Design the lower skin of a drone's tail arm. It closes the arm's box section and surrounds the motor that hangs through it. We'll build 1,000 a year, for dry weather.

Datum is the motor shaft, with x toward the body. The motor's spinning case is 28 mm in diameter and passes right through your plate. M3 spacers meet it at (19, 0), (−9.5, ±16.5) and (76, 0). Two ribs, 1.5 mm thick, stand on it at y = ±8 and enter it with 10 mm tabs at x = 36 and 93. The ribs' straight edge ends at x = 115, so stop before that.

The rotor pushes with 7.4 N along the shaft. With the opposite skin 14.5 mm away, centre to centre, that is up to 47 N of pull in your plate at x = 93.

The pull is small: at x = 36, where window and slots take most, about 24 x 1.5 mm of section remains, and 47 N there would be 1.3 MPa. So 1.5 mm phenolic laminate is ample, routed flat.

A 30 mm hole gives the spinning case 1 mm all round. The plate widens around it, leaving about 5.6 mm of material on each side, and its rounded end wraps the two outer spacers. From there it narrows to 30 mm at the body end, which stops at x = 106.

Spacer holes are 3.2 mm. The four rib slots are 1.6 mm wide with round ends that grip the tabs' corners, and they are chamfered 0.4 mm on the face where the tabs enter, as this plate goes on last over all four at once. A window of 34 x 8 mm lies between the ribs, 3.2 mm clear of the slots.

The part in build123d (millimetres):

```python
"""Tail guard plate."""

import math
from build123d import *

T = 1.5  # every frame plate
GAP = 13  # between two plates: the standoffs' length
SLOT = T + 0.1  # set to the batch of sheet by the cutter's offset
TAB = 10
SLOT_END = 0.3  # a tab's corners reach this far into its slot's round ends and bite 0.02, so it stands firm and has no end play
SLOT_LEAD = 0.4  # chamfer on the side that the tabs enter
M3_CLEAR = 3.2
CAGE_R = 19
BELL_HOLE = 30
ARM_HALF = 18
POD = [(24, -ARM_HALF, 30), (-13, -22, 5), (-19, 0, 18), (-13, 22, 5), (24, ARM_HALF, 30)]
TAIL_MOTOR, TAIL_POST = 128, 52
GUARD_FROM = 22
TAIL_WINDOW, TAIL_WINDOW_SIZE = 82, (34, 8)
FORMER_OFF = GAP / 2 + T  # from the arm's centre line to the middle of each rib
FORMER_LOWER_TABS = (35, 92)
SIDES = (-1, 1)  # either side of the arm's centre line


def sin(angle):
    return math.sin(math.radians(angle))


def cos(angle):
    return math.cos(math.radians(angle))


CAGE = [(CAGE_R * cos(a), CAGE_R * sin(a)) for a in (0, 120, 240)]
TAIL_POSTS = CAGE + [(TAIL_MOTOR - TAIL_POST, 0)]


def outline(corners):
    """A face through corners (x, y), or (x, y, radius) where they are rounded."""
    with BuildSketch() as face:
        with BuildLine():
            Polyline(*[corner[:2] for corner in corners], close=True)
        make_face()
        for x, y, *radius in corners:
            if radius:
                fillet(face.vertices().sort_by_distance((x, y, 0))[0], radius[0])
    return face.sketch


def cut_slots(places, length=TAB):
    with Locations(*places):
        SlotCenterToCenter(length - 2 * SLOT_END, SLOT, mode=Mode.SUBTRACT)


def cut_holes(places, d=M3_CLEAR):
    with Locations(*places):
        Circle(d / 2, mode=Mode.SUBTRACT)


def cut_windows(places, size):
    with Locations(*places):
        SlotOverall(*size, mode=Mode.SUBTRACT)


def slot_mouths(plate):
    """The edges of all tab slots on a plate's upper face."""
    wires = plate.faces().sort_by(Axis.Z)[-1].inner_wires()
    return [edge for wire in wires if any(math.isclose(arc.radius, SLOT / 2) for arc in wire.edges().filter_by(GeomType.CIRCLE)) for edge in wire.edges()]


def tail_sketch(start, tabs):
    """A tail plate; x runs inboard from the shaft."""
    root = TAIL_MOTOR - start
    with BuildSketch() as plate:
        add(outline(POD + [(root, ARM_HALF - 3, 4), (root, 3 - ARM_HALF, 4)]))
        cut_holes(TAIL_POSTS)
        cut_slots([(TAIL_MOTOR - along, b * FORMER_OFF) for along in tabs for b in SIDES])
    return plate.sketch


with BuildPart() as plate:
    with BuildSketch():
        add(tail_sketch(GUARD_FROM, FORMER_LOWER_TABS))
        cut_holes([(0, 0)], BELL_HOLE)
        cut_windows([(TAIL_MOTOR - TAIL_WINDOW, 0)], TAIL_WINDOW_SIZE)
    extrude(amount=T)
    chamfer(slot_mouths(plate), SLOT_LEAD)

result = plate.part
```
